Close the sealed motor box of a pool cleaner that works 2.5 m under water, and carry its pump.

The box opens upward, 260.5 x 70 mm, with a flange of 277.5 x 99. The opening's edge has a 0.5 mm chamfer. A 2.65 mm sealing cord runs 4 mm outside the opening. Twelve 3.5 mm screws stand in two rows 90 mm apart, at a pitch of 53.

The pump motor weighs 1.1 kg and hangs below. Its axis is 115 mm from one end of the opening, and 117 mm along from the pair of screws at that end. An aluminium nose, 36.9 mm across, comes up through the cover. Its O-ring, 3.55 mm thick in a groove 31.5 across, lies 4.4 to 9.2 mm above the box's face, and its nut seats at 12 mm. The nose's flange, 60 across, has two 4.5 mm holes, 24 mm either side of the axis. Starting torque: 0.6 N m. Needed: 10,000 a year.

The impeller's guard stands 27 mm above the face on four points, ±38 and ±27 from the axis. A foam block, 62 x 69, rests 117 mm along from the axis.

At 2.5 m the water presses with 25 kPa. A plate 3.5 mm thick over the 70 mm span then sees about 7.5 MPa, which glass-filled polypropylene carries easily. It also takes up hardly any water. Ribs 8 mm high stand along both sides, so the cover stays straight between screws and keeps the cord pressed. Cross ribs stiffen the middle, and two of them hold the foam.

A collar round the nose gives the O-ring a bore of about 37.1 mm, which squeezes it by 20%. The bore starts with a 14° cone, or its edge would cut the ring on the way in.

Two 4 mm pegs underneath enter the flange's holes. They stop the motor turning while its nut is tightened and when the pump starts. A shallow rim centres the cover in the box, and four posts carry the guard. All of it draws in one direction, so the injection mould needs no slides.

The part in FreeCAD (millimetres):

```python
"""Box cover. z is the pump's axis and points up, x runs along the box, and the box's face lies at z = 150."""

import math
import FreeCAD as App
import Part
from FreeCAD import Vector

BOTH = (1, -1)
WALL, THIN, DRAFT, FINE_DRAFT = 3, 2.5, 1, 0.65
RIB_R = 0.9
PILOT = {3.5: 2.7, 4.2: 3.3, 2.9: 2.3}  # cored holes for thread-forming screws
CLEAR = {3.5: 3.9, 4.2: 4.6, 4: 4.5, 6: 6.4}
BOX_X, BOX_W, BOX_Z, BOX_WALL = (-115, 145.5), 70, (35, 150), 3.5
BOX_FLANGE = (-123.5, 154, 99)
GASKET_OFFSET = 4
BOX_SCREWS = [(-117 + 53 * k, s * 45) for k in range(6) for s in BOTH]
NOSE_D = 36.9
NOSE_BOSS = (44, 12)
NOSE_PCD = 48
NOSE_KEY = (4, 5)
LEAD_IN = (14, 5)
GUARD_Z, GUARD_POSTS = (177, 201), [(sx * 38, sy * 27) for sx in BOTH for sy in BOTH]
TRIM, TRIM_X, COVER_RIB_H, COVER_RIB_X = (62, 69, 60), 117, 8, (-119, -50, 50)


def tan(degrees):
    return math.tan(math.radians(degrees))


def boss(d, start, end, spots=((0, 0),), draft=DRAFT):
    """Round posts along z, d across at start and drawing in toward end."""
    h = abs(end - start)
    tip = d / 2 - h * tan(draft)
    return [Part.makeCone(d / 2, tip, h, Vector(u, v, start), Vector(0, 0, math.copysign(1, end - start))) for u, v in spots]


def pilot(screw, mouth, floor, spots=((0, 0),)):
    """Cored holes for a thread-forming screw."""
    return boss(PILOT[screw] + 0.1, mouth, floor, spots, FINE_DRAFT)


def rounded(w, h, r, x, z):
    """The outline of a rectangle with round corners, centred on x at height z."""
    a, b = w / 2 - r, h / 2 - r
    up = Vector(0, 0, 1)

    def line(x0, y0, x1, y1):
        return Part.makeLine(Vector(x + x0, y0, z), Vector(x + x1, y1, z))

    def corner(u, v, angle):
        return Part.makeCircle(r, Vector(x + u, v, z), up, angle, angle + 90)

    return Part.Wire([
        line(a + r, -b, a + r, b), corner(a, b, 0),
        line(a, b + r, -a, b + r), corner(-a, b, 90),
        line(-a - r, b, -a - r, -b), corner(-a, -b, 180),
        line(-a, -b - r, a, -b - r), corner(a, -b, 270),
    ])


def pad(w, h, start, end, x, r, draft=DRAFT):
    """A round-cornered block along z, w x h at start and drawing in toward end."""
    d = abs(end - start) * tan(draft)
    return Part.makeLoft([rounded(w, h, r, x, start), rounded(w - 2 * d, h - 2 * d, r - d, x, end)], True, True)


def ribs(w, h, start, end, spots):
    """Ribs standing up along z, w x h at start and drawing in toward end."""
    d = (end - start) * tan(DRAFT)
    rib = Part.makeWedge(-w / 2, 0, -h / 2, -h / 2 + d, -w / 2 + d, w / 2, end - start, h / 2, h / 2 - d, w / 2 - d)
    rib.rotate(Vector(0, 0, 0), Vector(1, 0, 0), 90)
    return [rib.translated(Vector(u, v, start)) for u, v in spots]


BOX_MIDDLE, BOX_L = sum(BOX_X) / 2, BOX_X[1] - BOX_X[0]
BOX_TOP_Z = BOX_Z[1] + BOX_WALL
NOSE_KEYS = [(s * NOSE_PCD / 2, 0) for s in BOTH]


def box_flange(start, end):
    x0, x1, width = BOX_FLANGE
    return pad(x1 - x0, width, start, end, (x0 + x1) / 2, 8)


under, top = BOX_Z[1], BOX_TOP_Z
cover = pad(BOX_L - 0.6, BOX_W - 0.6, under, under - 3, BOX_MIDDLE, 4.2, 3)  # pilot in the box
cover = cover.cut(pad(BOX_L - 4.6, BOX_W - 4.6, under, under - 3, BOX_MIDDLE, 2.2, -3))
parts = [box_flange(under, top)]
parts += ribs(BOX_L + 2 * GASKET_OFFSET, THIN, top, top + COVER_RIB_H, [(BOX_MIDDLE, s * (BOX_W / 2 + 1)) for s in BOTH])  # ribs just inside the sealing cord
bay = [TRIM_X + k * (TRIM[0] + WALL) / 2 for k in BOTH]  # and round the trim foam
parts += ribs(THIN, BOX_W + 2 + THIN, top, top + COVER_RIB_H, [(x, 0) for x in (*bay, *COVER_RIB_X)])
parts += boss(NOSE_BOSS[0], top, under + NOSE_BOSS[1]) + boss(9, top, GUARD_Z[0], GUARD_POSTS)
cover = cover.multiFuse(parts).removeSplitter()

# hollow corners: the feet of the ribs, bosses and pilot, and the upright corners between ribs
hollow = []
for edge in cover.Edges:
    c = edge.CenterOfMass
    at_foot = min(abs(c.z - under), abs(c.z - top)) < 0.001
    within_flange = BOX_FLANGE[0] + 2 < c.x < BOX_FLANGE[1] - 2 and abs(c.y) < BOX_W / 2 + 3
    upright = abs(c.z - top - COVER_RIB_H / 2) < 0.001 and BOX_W / 2 - 1 < abs(c.y) < BOX_W / 2 + 1
    if (at_foot and within_flange) or upright:
        hollow.append(edge)
cover = cover.makeFillet(RIB_R, hollow)

cover = cover.multiFuse(boss(NOSE_KEY[0], under, under - NOSE_KEY[1], NOSE_KEYS)).removeSplitter()  # these pegs key the pump's nose against turning
holes = boss(NOSE_D + 0.4, under, under + NOSE_BOSS[1], draft=FINE_DRAFT) + boss(CLEAR[3.5], under, top, BOX_SCREWS, -DRAFT)
holes += boss(NOSE_D + 0.1, under + LEAD_IN[1] - 0.5, under, draft=-LEAD_IN[0])  # lead-in for the O-ring
holes += pilot(3.5, GUARD_Z[0], top, GUARD_POSTS)
for hole in holes:
    cover = cover.cut(hole)

result = cover.removeSplitter()
Part.show(result)
```
